The foot joins a robot arm to its cabinet frame. Datum: centre of the mounting face, Z up along the arm's first axis.

Below is a steel plate with four M8 threads on a 132 mm circle at 45°, two 6 mm dowels standing 5 mm proud on the same circle at 0° and 180°, and a 50 mm cable hole. Above, the first joint ends in a spigot 97.9 mm across and 12 mm long, whose tip must rest at Z 74. It has twelve radial M4 threads at Z 79.5, the first at 15°. The socket round it must end at Z 85. An 11 mm wide rubber band with a 107 mm free bore covers the screws there.

A deck plate with a 120 mm hole surrounds the foot at Z 69 to 74. Worst loads are 180 N m bending and 150 N m about Z. A thin cable bundle passes through. The foot is seen beside a white arm. 200 a year.

Everything but the holes is round, so the foot is turned from thick 6061-T6 tube, then drilled and painted. The mounting face, the socket and the dowel holes are masked: a 0.06 mm coat would take 0.12 mm off the socket's bore, more than the spigot's 0.1 mm of play.

The column is 112 mm outside, 4 mm clear of the deck plate, and 92 mm inside. That bore leaves a 3 mm ledge under the 98 mm socket, on which the spigot rests, and passes the cables. The weakest section is the socket ring, 108 mm outside, where countersinks take about a third of the circumference. Bending there gives roughly 7 MPa, so stiffness governs.

The flange is 150 mm across and 12 mm thick. With the arm leaning over one bolt, the opposite one sees about 180 / 0.132 = 1,360 N, little for M8. One dowel hole is reamed to 6.05 mm and locates the foot. The other is 6.3 mm and only clocks it, so small pitch errors do not jam it.

The 108 mm seat stretches the rubber band by 1 mm, which holds it over the screw heads.

CAD program (CadQuery, mm):

```python
"""Arm foot."""

import cadquery as cq

FOOT_TO_SHOULDER = 150
WEAR_RING = 1
LEAD_IN = 0.5

# Large joint
END = -64  # output end of the housing
SPIGOT_D = 98  # output spigot, and the socket that takes it
SEAT_D = 108  # seat of the band round that socket
BAND_W = 11
SCREW = 4
RADIAL_SCREWS = 12

PORT_D = 112
FOOT_D, FOOT_T, FOOT_PCD, FOOT_BORE, DOWEL_D = 150, 12, 132, 92, 6
CLEARANCE = {4: 4.5, 8: 9}
SUNK = 0.3  # a countersunk head lies so far under its face

FOOT_H = FOOT_TO_SHOULDER + END - WEAR_RING
LEDGE = FOOT_H - BAND_W  # the band's shoulder, and the ledge that the spigot stops on


def foot_holes():
    flange = cq.Workplane("XY")
    screws = flange.polarArray(FOOT_PCD / 2, 45, 360, 4).circle(CLEARANCE[8] / 2).extrude(FOOT_T)
    dowel = flange.center(FOOT_PCD / 2, 0).circle((DOWEL_D + 0.05) / 2).extrude(FOOT_T)
    clocking = cq.Workplane("XY").center(-FOOT_PCD / 2, 0).circle((DOWEL_D + 0.3) / 2).extrude(FOOT_T)  # this dowel only clocks the foot
    return [screws, dowel, clocking]


def socket_hole():
    """Countersunk screw hole through the socket wall, pointing outward along X."""
    seat_r = SEAT_D / 2
    r = CLEARANCE[SCREW] / 2
    sink_r = (2.24 * SCREW + 2 * SUNK) / 2
    inner = SPIGOT_D / 2 - 0.5
    return (
        cq.Workplane("XZ", origin=(0, 0, FOOT_H - BAND_W / 2))
        .polyline([
            (seat_r + 0.2, 0),
            (seat_r + 1, sink_r + 1),
            (seat_r + r - sink_r, r),
            (inner, r),
            (inner, 0),
        ])
        .close()
        .revolve(360, (0, 0, 0), (1, 0, 0))
    )


def make_foot():
    foot = (
        cq.Workplane("XZ")
        .polyline([
            (FOOT_BORE / 2, 1),
            (FOOT_BORE / 2 + 1, 0),
            (FOOT_D / 2 - LEAD_IN, 0),
            (FOOT_D / 2, LEAD_IN),
            (FOOT_D / 2, FOOT_T - 1),
            (FOOT_D / 2 - 1, FOOT_T),
            (PORT_D / 2 + 1.5, FOOT_T),
            (PORT_D / 2, FOOT_T + 1.5),
            (PORT_D / 2, LEDGE),
            (SEAT_D / 2, LEDGE),
            (SEAT_D / 2, FOOT_H),
            (SPIGOT_D / 2 + LEAD_IN, FOOT_H),
            (SPIGOT_D / 2, FOOT_H - LEAD_IN),
            (SPIGOT_D / 2, LEDGE),
            (FOOT_BORE / 2, LEDGE),
        ])
        .close()
        .revolve(360, (0, 0, 0), (0, 1, 0))
    )
    for hole in foot_holes():
        foot = foot.cut(hole)

    # none of the radial screws lies on the X or Y axis
    screw_hole = socket_hole()
    for k in range(RADIAL_SCREWS):
        angle = (180 + 360 * k) / RADIAL_SCREWS
        foot = foot.cut(screw_hole.rotate((0, 0, 0), (0, 0, 1), angle))
    return foot


result = make_foot()
```
